- Flexible gear of a 50:1 strain wave reducer; takes torque from the mesh to the output bolts.
- Datum: rear face of the output bearing ring, 80 mm outside. It has twelve M3 threads, four M2 threads at 45° and two 3 mm dowels standing out 2 mm at 15° and 195°, all on a 74 mm circle. A 67 × 1 O-ring lies in this face.
- In front of the datum: an oval ball bearing, 49.06 mm mean outside with 0.3 mm corners, from 9.6 to 15.2 mm. It moves the wall ±0.4 mm at 12.4 mm.
- Mating gear: 102 internal teeth, module 0.5, tip circle 51.31 mm, from 10.2 to 15.7 mm.
- A fixed ring of 52.4 mm bore surrounds the part from 1.0 mm forward.
- 17 N m rated, 39 peak, 69 momentary; two bends per input turn, 3,500 rpm, 7,000 h.
- Hardened parts can only be ground here; cutters are involute.
- 3,000 a year.

Billions of bends rule out anything but a tough spring-like steel, so this is 42CrMo4, tempered to 42 HRC. The bolts lie outside the tube, which makes the shape a hat: a toothed tube, a diaphragm turning outward and a 2.8 mm rim.

Bending gathers where the tube turns. A 0.12 mm neck and a 0.10 mm web on either side of a 0.17 mm bend share it. The neck sees 69,000 / (2π × 24.6² × 0.12) = 151 MPa of shear at 69 N m. Fatigue life is still to be tested.

The forged hat is turned and hobbed with 0.5 mm of wall or more, hardened, then ground thin from both sides. The 100 stub teeth are 0.6 mm high on a 0.5 mm wall. Their gaps deepen by 0.085 mm toward the mouth, where the tube flares most. A tapered lead-in 0.8 mm long lets the oval bearing enter. The dowel holes are blind, 2.2 mm deep, and the M2 heads sink into the rim's rear.

CAD program (build123d, mm):

```python
"""Flexspline. Rim, diaphragm, tube and 100 teeth in one piece.

z = 0 is the rim's rear face, 2.8 behind the brief's datum; z points forward.
"""

from math import acos, cos, degrees, pi, radians, sin, tan
from build123d import *

BODY_D = 80
EDGE = 0.3  # chamfer on edges and lead-ins
FINE_EDGE = 0.2  # chamfer on low steps and small holes
RING_PCD, RING_BOLTS = 74, 12
RING_CLEAR = 3.4
MODULE = 0.5
FLEX_TEETH = 100
PRESSURE_ANGLE = 25  # the flexspline has stub involutes in place of double arcs
TOOTH_H = 0.6
TOOTH_THINNING = 0.24  # makes tooth and gap about equally wide at half height
TIP_CLEAR = 0.02
ROOT_FILLET = 0.15
LEAD_RELIEF = 0.085  # the tube flares, so its gaps deepen from the balls to the mouth and the whole face bears
TEETH_Z = 13  # rear end of the mesh
FLEX_BORE = 49.07  # H6; outside of a size 20 flexible bearing
FLEX_TOP = 18.2
MOUTH_LEAD = 0.8  # length of the lead-in; with the race's corner it catches 0.2 more than the wave
TOOTH_WALL, TUBE_WALL = 0.5, 0.3
BAND_RAMP = 1.5  # from the tube up to the teeth
BEND_R = 1.2  # from the rear of the diaphragm into the bore
BEND_WALL, NECK_WALL, WEB_WALL, FOOT_WALL = 0.17, 0.12, 0.1, 0.14
NECK_Z, NECK_TOP, TUBE_Z = 4.5, 6, 9  # the neck, and where the tube has its full wall
WEB_R, WEB_OUTER_R = 27.8, 30.4
RIM_H, RIM_BORE, RIM_FILLET = 2.8, 65.5, 0.5
RIM_SCREWS, RIM_SCREW_ANGLE = 4, 45
RIM_CLEAR = 2.4
RIM_SINK = 4.5
RIM_DOWELS, RIM_DOWEL_ANGLE = 2, 15  # they centre the rim on the outer ring
RIM_DOWEL_D = 3
RIM_DOWEL_DEPTH = 2.2
DIAPHRAGM_Z = RIM_H - WEB_WALL
BEND_Z = DIAPHRAGM_Z + BEND_R
FLEX_ROOT_R = FLEX_BORE / 2 + TOOTH_WALL
FLEX_TIP_R = FLEX_ROOT_R + TOOTH_H
CAM_TOP = 18
BEARING_Z = 12.4
BALL_Z = (BEARING_Z + CAM_TOP) / 2
WAVE_ANGLE = 4.5 * 360 / FLEX_TEETH


def polar(r, angle):
    return r * cos(radians(angle)), r * sin(radians(angle))


def profile_shift(relief):
    """In modules, where the flexspline's gaps are cut deeper by relief."""
    return (FLEX_ROOT_R - relief) / MODULE + 1.25 - FLEX_TEETH / 2


def tooth_half_width(r, relief=0):
    """Half the thickness of a flexspline tooth at radius r."""
    involute = lambda a: tan(a) - a
    alpha, pitch_r = radians(PRESSURE_ANGLE), MODULE * FLEX_TEETH / 2
    at_pitch = MODULE * (pi / 2 + 2 * profile_shift(relief) * tan(alpha)) - TOOTH_THINNING
    return r * (at_pitch / (2 * pitch_r) + involute(alpha) - involute(acos(pitch_r * cos(alpha) / r)))


def tooth_gap(half_width, radii, z=0):
    """One gap between two teeth, on the x axis, with its root rounded; each flank has an arc between each two radii, from mouth to root."""
    point = lambda r, side: polar(r, side * degrees(half_width(r) / r))
    with BuildSketch(Plane.XY.offset(z), mode=Mode.PRIVATE) as gap:
        with BuildLine():
            for side in (1, -1):
                for start, end in zip(radii, radii[1:]):
                    ThreePointArc(point(start, side), point((start + end) / 2, side), point(end, side))
            for r in (radii[0], radii[-1]):
                Line(point(r, 1), point(r, -1))
        make_face()
        fillet(gap.vertices().sort_by_distance((radii[-1], 0, 0))[:2], ROOT_FILLET)
    return gap.sketch


def flex_gap():
    """What the hob takes out between two teeth of the flexspline: straight up to the balls, then deepening."""
    sections = [
        tooth_gap(lambda r: pi * r / FLEX_TEETH - tooth_half_width(r, relief), [FLEX_TIP_R + TIP_CLEAR, FLEX_ROOT_R - relief], z)
        for z, relief in ((TEETH_Z - BAND_RAMP, 0), (BALL_Z, 0), (FLEX_TOP, LEAD_RELIEF))
    ]
    with BuildPart(mode=Mode.PRIVATE) as gap:
        loft(sections, ruled=True)
    return gap.part


def hat_inside():
    """The flexspline's contour in (r, z): recess, rear of the diaphragm, bend, bore and its lead-in."""
    bore, recess, foot = FLEX_BORE / 2, RIM_BORE / 2, RIM_H - FOOT_WALL
    with BuildLine(mode=Mode.PRIVATE) as contour:
        wall = Polyline((recess + FINE_EDGE, 0), (recess, FINE_EDGE), (recess, foot - RIM_FILLET))
        corner = RadiusArc(wall @ 1, (recess - RIM_FILLET, foot), -RIM_FILLET)
        diaphragm = Polyline(corner @ 1, (WEB_OUTER_R, DIAPHRAGM_Z), (bore + BEND_R, DIAPHRAGM_Z))
        bend = RadiusArc(diaphragm @ 1, (bore, BEND_Z), BEND_R)
        Polyline(bend @ 1, (bore, FLEX_TOP - MOUTH_LEAD), (bore + EDGE, FLEX_TOP))
    return contour.line


def hat_outside():
    """The flexspline's contour in (r, z): seat, front of the diaphragm, bend, neck, tube and tooth band."""
    r, bore = BODY_D / 2, FLEX_BORE / 2
    with BuildLine(mode=Mode.PRIVATE) as contour:
        front = Polyline((r, RIM_H - FINE_EDGE), (r - FINE_EDGE, RIM_H), (WEB_R, RIM_H), (bore + BEND_R, DIAPHRAGM_Z + BEND_WALL))
        bend = RadiusArc(front @ 1, (bore + BEND_WALL, BEND_Z), BEND_R - BEND_WALL)
        Polyline(
            bend @ 1, (bore + NECK_WALL, NECK_Z), (bore + NECK_WALL, NECK_TOP), (bore + TUBE_WALL, TUBE_Z), (bore + TUBE_WALL, TEETH_Z - BAND_RAMP),
            (FLEX_TIP_R, TEETH_Z), (FLEX_TIP_R, FLEX_TOP - EDGE), (FLEX_TIP_R - EDGE, FLEX_TOP),
        )
    return contour.line


# Fitted, it is sprung oval, 0.4 out at both ends of the long axis, where its teeth lie 0.38 deep in the
# mating gear's. It is drawn round, as it is cut
r, bore, recess = BODY_D / 2, FLEX_BORE / 2, RIM_BORE / 2
inside, outside, gap = hat_inside(), hat_outside(), flex_gap()
with BuildPart() as flexspline:
    with BuildSketch(Plane.XZ):
        with BuildLine():
            add([inside, outside])
            Polyline((recess + FINE_EDGE, 0), (r - EDGE, 0), (r, EDGE), (r, RIM_H - FINE_EDGE))
            Line((bore + EDGE, FLEX_TOP), (FLEX_TIP_R - EDGE, FLEX_TOP))
        make_face()
    revolve()
    # Teeth; one stands on each end of the cam's long axis
    with PolarLocations(0, FLEX_TEETH, WAVE_ANGLE + 180 / FLEX_TEETH):
        add(gap, mode=Mode.SUBTRACT)
    with Locations((0, 0, RIM_H)):
        with PolarLocations(RING_PCD / 2, RIM_DOWELS, RIM_DOWEL_ANGLE):
            CounterSinkHole(RIM_DOWEL_D / 2, RIM_DOWEL_D / 2 + FINE_EDGE, RIM_DOWEL_DEPTH, 90)
    # Bolt holes and countersinks, from the rear
    with Locations(Rot(180, 0, 0)):
        with PolarLocations(RING_PCD / 2, RING_BOLTS):
            Hole(RING_CLEAR / 2, RIM_H)
        with PolarLocations(RING_PCD / 2, RIM_SCREWS, RIM_SCREW_ANGLE):
            CounterSinkHole(RIM_CLEAR / 2, RIM_SINK / 2, RIM_H, 90)

result = flexspline.part
```
